- Holds the outer ring of a servo motor's rear bearing in its seat, and is the base for three posts that carry the encoder board.
- Bearing: 10 × 26 × 8 mm, standing 0.2 mm out of the housing. Its outer ring's face runs from 22.5 to 26 mm diameter.
- Load: 134 N along the shaft, pushing the bearing out.
- Posts: M2.5 studs, 5 mm across flats, standing 6 mm above the plate, on a 31.4 mm circle at 0°, 120° and 240°, tightened to 0.25 N m. They must stay upright; the board's holes allow 0.1 mm.
- A hexagon 12 mm across flats turns with the shaft in the middle.
- A rubber plug is pushed past at assembly, its near side, but for a soft barb, 17.8 mm below the axis.
- Room: 46 mm diameter.
- 10,000 a year.

A plain flat ring with three holes is a stamping. DC01 is stiff and cheap, and zinc keeps rust from the encoder.

The bearing stands 0.2 mm proud, so the plate presses on the outer ring before it can touch the housing. A 21 mm bore covers the whole face of that ring, leaves the inner ring free and clears the turning hexagon by 3.6 mm.

Tightening the posts outside the bearing bends the plate and tips them. That, more than the 134 N, sets the thickness of 2 mm; I estimate that the post tops lean by 0.07 mm, within the 0.1 mm allowed, to be tested.

The outside is 39 mm, enough to support each post's full hexagon. A flat 17.2 mm below the axis lets the rubber plug by. The holes are 2.7 mm for the M2.5 studs.

CAD program (build123d, mm):

```python
"""Clamp plate."""

import math
from build123d import *

CLAMP_D = 39
CLAMP_BORE = 21
CLAMP_T = 2
POST_PCD = 31.4
CLAMP_FLAT_Y = -17.2
BOARD_HOLE = 2.7


def polar(r, angle):
    return r * math.cos(math.radians(angle)), r * math.sin(math.radians(angle))


def circle_of(pcd, count, first=0):
    return [polar(pcd / 2, first + 360 * k / count) for k in range(count)]


POST_SPOTS = circle_of(POST_PCD, 3)


def lathe_section(points):
    """The half section through (radius, z) points; a third number rounds that corner."""
    return Plane.XZ * outline(points)


def outline(points):
    with BuildSketch() as sketch:
        with BuildLine():
            Polyline(*[point[:2] for point in points], close=True)
        make_face()
        for radius in {point[2] for point in points if len(point) > 2}:
            spots = [Vector(point[:2]) for point in points if point[2:] == (radius,)]
            fillet([v for v in sketch.vertices() if any((Vector(v) - spot).length < 1e-5 for spot in spots)], radius)
    face = sketch.sketch.face()
    return face if face.normal_at().Z > 0 else -face


def ring_section(bore, outside, start, end):
    return lathe_section([(bore / 2, start), (outside / 2, start), (outside / 2, end), (bore / 2, end)])


def make_sleeve(bore, outside, length, edge=0):
    with BuildPart() as sleeve:
        revolve(ring_section(bore, outside, 0, length), Axis.Z)
        if edge:
            chamfer(sleeve.edges().filter_by(GeomType.CIRCLE), edge)
    return sleeve.part


CLAMP_FLAT = [(-12, CLAMP_FLAT_Y), (-12, CLAMP_FLAT_Y - 3), (12, CLAMP_FLAT_Y - 3), (12, CLAMP_FLAT_Y)]

with BuildPart() as plate:
    add(make_sleeve(CLAMP_BORE, CLAMP_D, CLAMP_T))
    extrude(outline(CLAMP_FLAT), amount=CLAMP_T, mode=Mode.SUBTRACT)
    with Locations(*POST_SPOTS):
        Hole(BOARD_HOLE / 2)

result = plate.part
```
